Screwed to a door frame, this piece receives the nose of a sliding bolt and holds the door shut. Heights are from the frame's face, widths from the bolt's middle line, depths from the frame's edge.

- The bolt's bar is 13.5 mm wide and reaches 10.5 mm in from the edge. Its front face is normally 8.5 mm up, but 5.5 to 11.5 when door and frame are out of line.
- The door may sag 0.5 mm sideways and must still bolt.
- A push on the door drives the bar away from the frame with 300 N.
- Fixing is by the fitter's pan-head wood screws, 3.5 or 4 mm, with heads of 7 or 8 mm.
- The frame may show only 15 mm of face; along it there is room for 40 mm.
- Sheltered outdoor use must not rust it quickly.
- 200,000 are needed a year.

The frame can close the fourth side, so a strip bent to a hat is enough. Its roof clears 11.9 mm, above the bar's highest place at 11.5. The opening is 15 mm wide, which leaves 0.75 mm each side of a centred bar for sag. The cost is that a door in line with its frame can move over 3 mm before the roof holds it.

At 9.5 mm wide it fits the narrow frame, and the bar passes right through. Each leg carries 150 N. From the leg's middle to the edge of a 7 mm screw head is at most 2.25 mm, so the foot sees 150 x 2.25 / 3.56 = 95 MPa in 1.5 mm sheet. DC01 yields at 140 or more; 1.2 mm sheet would pass that. The whole hat is still to be load tested.

The 4.5 mm holes, 27 mm apart, let 8 mm heads just clear the bends when set outward. Pierced after bending, they stay round. Zinc plating follows.

The model, in CadQuery:

```python
"""Keeper. x runs from the middle of its width, 4.75 mm in from the frame's edge; y from the bolt's middle line, z from the frame's face."""

import cadquery as cq

CORNER_R = 0.8  # of punched outlines
KEEPER_T, KEEPER_W, KEEPER_H, KEEPER_GAP, KEEPER_R = 1.5, 9.5, 13.4, 15, 1.2
KEEPER_HOLE, KEEPER_ROW = 4.5, 13.5  # seats a DIN 7996 wood screw of 3.5 or 4 mm, with a head of 7 or 8
KEEPER_L = 2 * (KEEPER_ROW + KEEPER_T) + KEEPER_HOLE  # the feet reach one thickness past the holes
KEEPER = (KEEPER_GAP, KEEPER_H, KEEPER_R)


def hat(span, gap, height, top_r, t, width):
    """A strap that is bent to a hat; the radius at its feet is half its thickness."""
    end, inner, outer = span / 2, gap / 2, gap / 2 + t
    strap = (
        cq.Workplane("YZ")
        .polyline([
            (-end, 0), (-inner, 0), (-inner, height - t), (inner, height - t), (inner, 0), (end, 0),
            (end, t), (outer, t), (outer, height), (-outer, height), (-outer, t), (-end, t),
        ])
        .close()
        .extrude(width / 2, both=True)
    )
    # both sides of each bend: y, z, radius
    for y, z, r in (
        (outer, t, t / 2),
        (inner, 0, t / 2 + t),
        (inner, height - t, top_r),
        (outer, height, top_r + t),
    ):
        bends = cq.selectors.BoxSelector((-width, -y - 0.1, z - 0.1), (width, y + 0.1, z + 0.1))
        strap = strap.edges("|X").edges(bends).fillet(r)
    return strap


keeper = hat(KEEPER_L, *KEEPER, KEEPER_T, KEEPER_W)
keeper = keeper.faces("<Y or >Y").edges("|Z").fillet(CORNER_R)
holes = cq.Workplane("XY").rarray(1, 2 * KEEPER_ROW, 1, 2).circle(KEEPER_HOLE / 2).extrude(KEEPER_H)
keeper = keeper.cut(holes)

result = keeper
```
